- Ties the lower ends of six plastic seedling lanes together, so that they slide sideways as one platform.
- Datum: centreline and front surface of the lanes, on the line of their lower screws. "Up" means up the slope.
- Lanes are 3 mm thick and 300 mm wide, centred at 150, 450 and 750 mm each side. Each has two M5 screws, 11 mm either side of its middle.
- At 150 and 750 mm the same screws go on into plastic sliding shoes, whose faces lie 13 mm behind the datum.
- End boards stand at 900 mm each side, with one M5 screw 8 mm behind the datum.
- A drive plate sits 15 mm up, with M4 screws at 306 and 374 mm left, 9 mm behind. It pushes sideways with 400 N, from a nut whose axis lies 129 mm behind the datum.
- Weight down the slope: 900 N over all lanes.
- Room: 20 mm below the line.
- Wet, muddy. 100 a year.

The bar works between shoes up to 600 mm apart, with a lane pulling on it at mid-span. That lane's share is 150 N, so the weight's bending is at most 150 × 600/4 = 22.5 N m. Flat bar, 30 mm along the slope and 10 mm thick, sees 15 MPa and sags about 0.4 mm.

The drive bends it more, and flatwise. Its push acts 121 mm behind the bar's middle, which makes 400 × 0.121 = 48 N m at 340 mm left. If the nut does nothing to keep the plate square, the bar takes up to 48 × 410/600 = 33 N m, or 66 MPa. 6063-T6 yields at about 170 MPa, so the bar does not bend for good. But the push reverses at every stroke, and the metal's fatigue strength is only about 70 MPa. At the tapped hole 439 mm left the bar still takes 48 × 311/600 = 25 N m, or 60 MPa across the 25 mm that the hole leaves, and the hole's edge about doubles that to 120 MPa. So the bar as drawn cracks there in time, unless the nut takes nearly half of the moment. The tapped holes from 306 to 461 mm left must be checked for cracks in a trial before the series is made. If one shows, the bar must be of stainless steel 304 in the same size, which stands about 240 MPa and weighs 2.8 kg more.

The 10 mm thickness fills the space between lane and shoe, so the screws clamp all three without packing. The 30 mm width puts the upper edge under the drive plate and keeps the lower one inside its room.

I use 6063-T6 aluminium: it is light to throw to and fro, does not rust, and comes as stock bar. It is sawn to 1,800 mm and drilled.

At the shoes the holes are 5.5 mm clearance, because the thread is in the shoe. At the two other lanes they are tapped M5. The ends have M5 threads, and the upper edge two M4.

The model, in CadQuery:

```python
"""Foot bar. The origin is on the datum; X runs up the slope, Y back from the lanes' front surface, Z to the left."""

import cadquery as cq

CLEAR = {3: 3.4, 4: 4.5, 5: 5.5, 6: 6.6, 8: 9, 10: 11, 12: 13.5, 16: 17.5}  # ISO 273
SKIN = 3
ROWS = 6
ROW_PITCH = 300
ROW_Y = [(k - (ROWS - 1) / 2) * ROW_PITCH for k in range(ROWS)]
SIDES = (1, -1)
ALONG_X = cq.Workplane("YZ", origin=(15, 0, 0))  # spots are (y, z)
ALONG_Y = cq.Workplane("ZX", origin=(0, 13, 0))  # spots are (z, x)

SHOE_Y = (-750, -150, 150, 750)
NUT_Y = 340
HALF_WIDTH = ROWS * ROW_PITCH / 2

bar = cq.Workplane("XY").box(30, 13 - SKIN, 2 * HALF_WIDTH).translate((0, (SKIN + 13) / 2, 0))

for y in ROW_Y:
    bar = (
        bar.copyWorkplane(ALONG_Y)
        .pushPoints([(y - 11, 0), (y + 11, 0)])
        .hole(CLEAR[5] if y in SHOE_Y else 5)
    )

bar = bar.copyWorkplane(ALONG_X).pushPoints([(9, NUT_Y + s * 34) for s in SIDES]).hole(4, 12)

for top in (HALF_WIDTH, -HALF_WIDTH + 14):
    bar = bar.copyWorkplane(cq.Workplane("XY", origin=(0, 8, top))).hole(5, 14)

result = bar
```
